Carries a survey boat's water equipment, catches drips, locates the hood. Two yearly. Datum: centre of underside; x aft, y starboard.

- Supports, M5: x −82/30, y ±200.
- On top, M4: reel x −54/18, y ±57; cell x −82/−25/5/62, y −182/−148; rack (32.5, 138), (−16, 100).
- Screwed from the other side, M4: panel x 71, y −56/70/120, its foot covering x 58 to 80, y ±133; hose guide beneath, x −72, y −49/31.
- Valve, M3: x −68/−56, y −95.
- Guide's neck, 20 wide: x −72, centres y −30 to 12.
- Cable grommets, 12 mm: x 42, y 61/84.
- Spill hose, M5: (18, −130).
- Hood, 424 inside, lowered from above: 5 mm pins x −72/70, z 61; M5 bolts (x 48, z 55), (x 39, z 25), both sides.

Load: 5 kg, plus 100 N sideways at z 300, through the hood.

One sheet can be floor, drip edge and hood guide, so this is 2 mm 5052, laser-cut and bent. The sideways push makes 30 N m. Over supports 400 mm apart that is 75 N up or down on each side.

Side cheeks 72 mm high stand 423 mm apart outside, half a millimetre clear of the hood on each side. Above them, lead-ins 118 mm long lean inward by 20° and guide the hood down. Forks with mouths of 16 mm narrow to 5.3 and catch its 5 mm pins, which leaves the bolt holes in line.

Lips 13 mm high close front and back. The corners are relieved so the bends don't meet, and four 6 mm holes drain the floor. The two aft ones, at x 80, lie at y ±140, 4 mm past the ends of the panel's foot. At y ±122 the foot would cover half of each.

Equipment screwed from above, the hood bolts and the spill hose get holes for clinched nuts. Those keep sharp edges, which the nuts need; the outline is broken by 0.3 mm.

CAD program (CadQuery, mm):

```python
"""Wet tray."""

import math
import cadquery as cq

SIDES = (-1, 1)
PG13 = 20.4  # PG13.5, the port of 12 mm electrodes
TNC = 11.11  # 7/16-28 UNEF, the thread of a TNC coaxial connector
PITCH = {3: 0.5, 4: 0.7, 5: 0.8, 8: 1, 10: 1.25, 12: 1.5, 16: 1.5, PG13: 1.41, TNC: 0.907}
CLEAR = {3: 3.4, 4: 4.5, 5: 5.5}
CLINCH = {3: (4.2, 6.3, 1.5), 4: (5.4, 7.9, 2), 5: (6.4, 8.7, 2)}  # hole, body across, body high
PRINT_PLAY = 0.2  # on each side of what goes into a printed piece
GROMMET_HOLE = 12
HOSE_D = 6
HULL_H = 150
KEEL_Z = 78
DECK_Z = KEEL_Z + HULL_H
PAD_T = 12
PROFILE = 20
RAIL_Y = 200
CROSS_Z = DECK_Z + PAD_T + PROFILE / 2
RAIL_Z = CROSS_Z + PROFILE
FRAME_TOP = RAIL_Z + PROFILE / 2
SHEET_T = 2
EDGE_BREAK = 0.3  # brushed onto the cut edges of sheets that are too large to tumble
HOOD_W = 424
HOOD_BOLTS = [(-170, 368), (-179, 338)]
HOOD_PINS = [(-290, 374), (-148, 374)]
HOOD_PIN_D = 5
FOOT_X = (-300, -188)
FOOT_H = 33
TRAY_X, TRAY_L, TRAY_W, TRAY_CHEEK, TRAY_LIP = -218, 192, HOOD_W - 1, 72, 13
LEAD_X, LEAD_L, LEAD_H, LEAD_ANGLE = -219, 118, 14, 20  # the cheeks' tops lean in, and lead the hood down
PIN_SLOT, PIN_MOUTH, CHEEK_BEVEL = 5.3, 16, (6, 14)
TRAY_Z = FRAME_TOP + FOOT_H
TRAY_GROMMETS = [(-176, 61), (-176, 84)]
TRAY_DRAINS = [(x, side * y) for x, y in ((-300, 72), (-138, 140)) for side in SIDES]  # the aft two lie past the ends of the panel's foot
TRAY_OUTLET = (-200, -130)
PANEL_X = -160
PANEL_SCREW_X, PANEL_SCREW_Y = 13, (-56, 70, 120)  # screwed from under the tray
VALVE_SCREW = 6
WASTE_VALVE_AT = (-280, -95)
BOTTLE_X = -185.5
BOTTLE_Y = 170
RACK_SCREWS = [(0, -32), (-48.5, -70)]
ION_AT = (-228, -165)
ION_SCREWS = [(i * x, 17 * j) for x in (15, 72) for i in SIDES for j in SIDES]  # between the glands of the cell's electrodes, which need room to turn
REEL_X = -240
REEL_SCREWS = [(x, side * 57) for x in (-32, 40) for side in SIDES]
AXLE_Y = -61
AXLE_PORT = 88
DRUM_R = 47
GEAR_TEETH = 90
PINION_TEETH = 18
WIND_D = 10
COIL_R, COIL_PITCH, COIL_START = DRUM_R + HOSE_D / 2, PITCH[WIND_D] * GEAR_TEETH / PINION_TEETH, 40  # the hose moves on one groove of the drum for each turn
COIL_TURNS = 9 + (90 - COIL_START) / 360
INTAKE_STROKE = 2100  # takes the strainer 2 m under water, with more than two turns left on the drum
HOSE_TRAVEL = math.ceil(COIL_PITCH * INTAKE_STROKE / (2 * math.pi * COIL_R))  # along the drum, as it pays out
INTAKE_AT = (REEL_X - COIL_R, AXLE_Y + AXLE_PORT - COIL_PITCH * COIL_TURNS)
GUIDE_NECK = 20
GUIDE_INSERTS = [(0, -19), (0, HOSE_TRAVEL + 19)]


def folded(t, *corners):
    """Section of a sheet that lies left of a cornered line, bent at an inner radius of one thickness."""
    line = [cq.Vector(*p) for p in corners]
    ways = [(b - a).normalized() for a, b in zip(line, line[1:])]
    lefts = [cq.Vector(-w.y, w.x) for w in ways]
    mitres = [(a + b) * (1 / (1 + a.dot(b))) for a, b in zip(lefts, lefts[1:])]
    back = [p + n * t for p, n in zip(line, [lefts[0], *mitres, lefts[-1]])]
    section = cq.Sketch().polygon([*line, *back[::-1], line[0]])
    for p, q, a, b in zip(line[1:], back[1:], ways, ways[1:]):
        for corner, radius in zip((p, q), (2 * t, t) if a.cross(b).z > 0 else (t, 2 * t)):
            section = section.reset().vertices(cq.NearestToPointSelector(corner.toTuple())).fillet(radius)
    return section.reset()


def cut_edges(sheet, t):
    """The edges, on both sides of a folded sheet, along which it was cut out. Round holes stay sharp, as clinch nuts need them."""
    rims = [face for face in sheet.faces().vals() if 2 * face.Area() < t * face.outerWire().Length() and any(abs(edge.Length() - t) < 1e-4 for edge in face.Edges())]
    edges = [edge for rim in rims for edge in rim.Edges() if not any(ring.IsClosed() for ring in rim.Edges())]
    return [edge for edge in edges if sum(edge.isSame(other) for other in edges) == 1]


def hose_way(width):
    """A slot along the way that the intake hose wanders as it unwinds."""
    return cq.Workplane("XY").center(0, HOSE_TRAVEL / 2).slot2D(HOSE_TRAVEL + width, width, 90)


FEET = [(x, side * RAIL_Y) for x in FOOT_X for side in SIDES]
GUIDE_SCREWS = [(INTAKE_AT[0] + x, INTAKE_AT[1] + y) for x, y in GUIDE_INSERTS]
WASTE_VALVE_SCREWS = [(WASTE_VALVE_AT[0] + side * VALVE_SCREW, WASTE_VALVE_AT[1]) for side in SIDES]
ION_BOLTS = [(ION_AT[0] + x, ION_AT[1] + y) for x, y in ION_SCREWS]
REEL_BOLTS = [(REEL_X + x, y) for x, y in REEL_SCREWS]
PANEL_BOLTS = [(PANEL_X + PANEL_SCREW_X, y) for y in PANEL_SCREW_Y]
RACK_BOLTS = [(BOTTLE_X + x, BOTTLE_Y + y) for x, y in RACK_SCREWS]
TRAY_NUTS = ION_BOLTS + REEL_BOLTS + RACK_BOLTS
brushed = True

long, wide, relief = TRAY_L / 2, TRAY_W / 2, 2 * SHEET_T + 1
knee, lean = TRAY_CHEEK + relief, math.radians(LEAD_ANGLE)
tip = (wide - LEAD_H * math.sin(lean), knee + LEAD_H * math.cos(lean))

tray = (
    cq.Workplane("YZ")
    .placeSketch(folded(SHEET_T, (-wide, TRAY_CHEEK), (-wide, 0), (wide, 0), (wide, TRAY_CHEEK)))
    .extrude(long - relief, both=True)
    .edges("|Y and >Z and >X")
    .fillet(5)
)
tray = tray.cut(
    cq.Workplane("XZ", origin=(relief - long, 0, TRAY_CHEEK))
    .polyline([(0, 0), (0, -CHEEK_BEVEL[1]), (CHEEK_BEVEL[0], 0)])
    .close()
    .extrude(wide, both=True)
)
for x, z in HOOD_PINS:  # forks, in which the hood's pins settle
    top = TRAY_Z + TRAY_CHEEK - z
    tray = tray.cut(
        cq.Workplane("XZ", origin=(x - TRAY_X, 0, z - TRAY_Z + (PIN_SLOT - HOOD_PIN_D) / 2))
        .moveTo(-PIN_SLOT / 2, 0)
        .threePointArc((0, -PIN_SLOT / 2), (PIN_SLOT / 2, 0))
        .lineTo(PIN_SLOT / 2, 2)
        .lineTo(PIN_MOUTH / 2, top)
        .lineTo(-PIN_MOUTH / 2, top)
        .lineTo(-PIN_SLOT / 2, 2)
        .close()
        .extrude(wide, both=True)
    )
for corners in (((wide, TRAY_CHEEK), (wide, knee), tip), ((-tip[0], tip[1]), (-wide, knee), (-wide, TRAY_CHEEK))):
    tray = tray.union(
        cq.Workplane("YZ", origin=(LEAD_X - TRAY_X, 0, 0))
        .placeSketch(folded(SHEET_T, *corners))
        .extrude(LEAD_L / 2, both=True)
    )
tray = tray.union(
    cq.Workplane("XZ")
    .placeSketch(folded(SHEET_T, (-long, TRAY_LIP), (-long, 0), (long, 0), (long, TRAY_LIP)))
    .extrude(wide - relief, both=True)
)
for places, d in ((FEET, CLEAR[5]), (TRAY_NUTS, CLINCH[4][0]), (GUIDE_SCREWS + PANEL_BOLTS, CLEAR[4]), (WASTE_VALVE_SCREWS, CLEAR[3]), (TRAY_GROMMETS, GROMMET_HOLE), (TRAY_DRAINS, 6),
                  ([TRAY_OUTLET], CLINCH[5][0])):
    tray = tray.cut(cq.Workplane("XY").pushPoints([(x - TRAY_X, y) for x, y in places]).circle(d / 2).extrude(SHEET_T))
tray = tray.cut(hose_way(GUIDE_NECK + 3 * PRINT_PLAY).extrude(SHEET_T).translate((INTAKE_AT[0] - TRAY_X, INTAKE_AT[1], 0)))
tray = tray.cut(
    cq.Workplane("XZ")
    .pushPoints([(x - TRAY_X, z - TRAY_Z) for x, z in HOOD_BOLTS])
    .circle(CLINCH[5][0] / 2)
    .extrude(wide, both=True)
)
if brushed:
    tray = tray.newObject(cut_edges(tray, SHEET_T)).chamfer(EDGE_BREAK)

result = tray
```
